One compound gear is to serve as the first reduction in three gearboxes of a robot vacuum cleaner: two wheel drives and a roller drive. Heights are from the outer face of the gearbox plate.

1. It turns on a fixed 2 mm steel pin between faces at 2.1 and 11.0.
2. Input: a brass pinion, module 0.5, 10 teeth shifted by +0.3, 13.5 mm away, from 2.3 to 6.3.
3. Output: nylon gears, module 0.6, shifted by −0.3, from 7.0 to 10.8. In the wheel drives 50 teeth at 19.2 mm, in the roller drive 40 teeth at 16.2 mm. They overlap the input wheel in plan.
4. Worst duty is the roller's: 2,500 rpm, with 0.125 N m when it jams.
5. Greased, indoors.
6. 300,000 a year.

Centre distances settle the teeth: 44 at module 0.5 for the input and 14 at module 0.6 for the output. Shifting the small gear out by 0.3 avoids undercut and thickens its roots. The large one is shifted in by the same amount, which keeps the given centres.

The jam decides the strength. 0.125 N m at the small gear's 4.2 mm radius is 30 N, on 3.8 mm of tooth. That is about 40 MPa at the root, before any notch effect; acetal yields at 60 or more. Sharp roots would miss this: a moulded corner of 0.05 raises the stress about 1.6 times, to 65 MPa. So the small gear's roots have a fillet of 0.2, which lowers the factor to about 1.35 and the stress to 54 MPa. It ends below the part of the flank that the nylon gears touch. Acetal also runs well on steel, brass and nylon.

The wheel spans 2.3 to 5.6, which leaves 1.4 under the overlapping output gear. A ring recess 1.4 deep, with three ribs, keeps its web near 1.9, so the rim shrinks evenly and stays round. The bore is 2.15, with a lead-in for the pin. The total length of 8.5 leaves 0.4 of end play. It is moulded with a pin gate beside the bore, each set of teeth in its own half.

CAD program (build123d, mm):

```python
"""First gear."""

import math
from build123d import *

DRAFT = 0.6
SHIFT = 0.3
FIRST = ((0.5, 44), (0.6, 14))
ROOT_R = 0.2  # fillet at the small gear's roots, for the jam
GEAR_BORE = 2.15
CASE_H = 12.8
LAYER_A, LAYER_B = (2.3, 6.6), (7.0, 10.8)


def toward(r, angle):
    return r * math.cos(math.radians(angle)), r * math.sin(math.radians(angle))


def disc(r, x=0, y=0):
    with BuildSketch() as sketch:
        with Locations((x, y)):
            Circle(r)
    return sketch.sketch


def outline(points):
    with BuildSketch() as sketch:
        with BuildLine():
            Polyline(*points, close=True)
        make_face()
    return sketch.sketch


def teeth(gear, shift, backlash=0.12, root_r=0):
    """Involute teeth of 20 degrees, the first on +x; the backlash is in modules. The roots are sharp unless they get a radius."""
    m, z = gear
    pressure = math.radians(20)
    base, root, tip = m * z / 2 * math.cos(pressure), m * (z / 2 + shift - 1.25), m * (z / 2 + shift + 1)
    involute = lambda a: math.tan(a) - a
    half = lambda r: math.degrees((math.pi / 2 + 2 * shift * math.tan(pressure) - backlash) / z + involute(pressure) - involute(math.acos(min(base / r, 1))))
    foot = base if base > root + 0.1 else root
    flank = [foot, (foot + tip) / 2, tip]
    edges = []
    for k in range(z):
        at = lambda r, way, step=0: toward(r, (k + step) * 360 / z + way * half(r))
        edges += [Edge.make_three_point_arc(*[at(r, way) for r in flank]) for way in (-1, 1)]
        edges += [Edge.make_line(at(tip, -1), at(tip, 1)), Edge.make_line(at(root, 1), at(root, -1, 1))]
        if foot > root:
            edges += [Edge.make_line(at(root, way), at(foot, way)) for way in (-1, 1)]
    with BuildSketch() as sketch:
        make_face(edges)
        if root_r:
            fillet([v for v in sketch.vertices() if math.hypot(v.X, v.Y) < root + 0.1], root_r)
    return sketch.sketch


def prism(sketch, z0, z1, lean=DRAFT, on=Plane.XY):
    """The sketch at z0, extruded to z1. Its sides lean in on the way by the draft, or out if that is negative."""
    with BuildPart() as feature:
        extrude(Pos(Z=z0) * sketch, amount=abs(z1 - z0), dir=(0, 0, math.copysign(1, z1 - z0)))
    solids = feature.solids()
    if lean:
        neutral = Plane((0, 0, z0), z_dir=(0, 0, z1 - z0))
        solids = [s.draft([f for f in s.faces() if abs(f.normal_at().Z) < 0.5], neutral, lean) for s in solids]
    return on.location * Part(solids)


def pad(sketch, z0, z1, lean=DRAFT, on=Plane.XY):
    add(prism(sketch, z0, z1, lean, on))


def pocket(sketch, z0, z1, lean=DRAFT, on=Plane.XY):
    add(prism(sketch, z0, z1, lean, on), mode=Mode.SUBTRACT)


def holes(points, d, z0, z1, lean=0, on=Plane.XY):
    add([prism(disc(d / 2, *p), z0, z1, lean, on) for p in points], mode=Mode.SUBTRACT)


def revolved(profile, arc=None):
    """A profile of (r, z) points turned about z: all round, or between two angles, counted from -y toward +x."""
    a0, a1 = arc or (90, 450)
    with BuildPart() as feature:
        revolve(Plane.XZ.rotated((0, 0, a0 - 90)) * outline(profile), Axis.Z, a1 - a0)
    return feature.part


def turned(profile, arc=None, mode=Mode.ADD):
    add(revolved(profile, arc), mode=mode)


def lead_in(d, z, way, size=0.3):
    """Chamfers the mouth at height z of a bore on the z axis; way is 1 if it opens upward."""
    turned([(0, z), (d / 2 + size, z), (d / 2 - size, z - 2 * way * size), (0, z - 2 * way * size)], mode=Mode.SUBTRACT)


def spoked(r0, r1, z0, z1, spokes):
    """Cores a wheel out between hub and rim, and leaves ribs."""
    with BuildSketch() as cores:
        add(disc(r1) - disc(r0))
        with PolarLocations((r0 + r1) / 2, spokes):
            Rectangle(r1 - r0 + 2, 1.2, mode=Mode.SUBTRACT)
    pocket(cores.sketch, z0, z1, 0)


with BuildPart() as part:
    pad(teeth(FIRST[0], -SHIFT), LAYER_A[0], LAYER_A[1] - 1, 0)
    pad(teeth(FIRST[1], SHIFT, root_r=ROOT_R), LAYER_A[1] - 1, LAYER_B[1], 0)
    spoked(3.2, 8.6, LAYER_A[0], LAYER_A[0] + 1.4, 3)
    holes([(0, 0)], GEAR_BORE, 0, CASE_H)
    lead_in(GEAR_BORE, LAYER_A[0], -1)

result = part.part
```
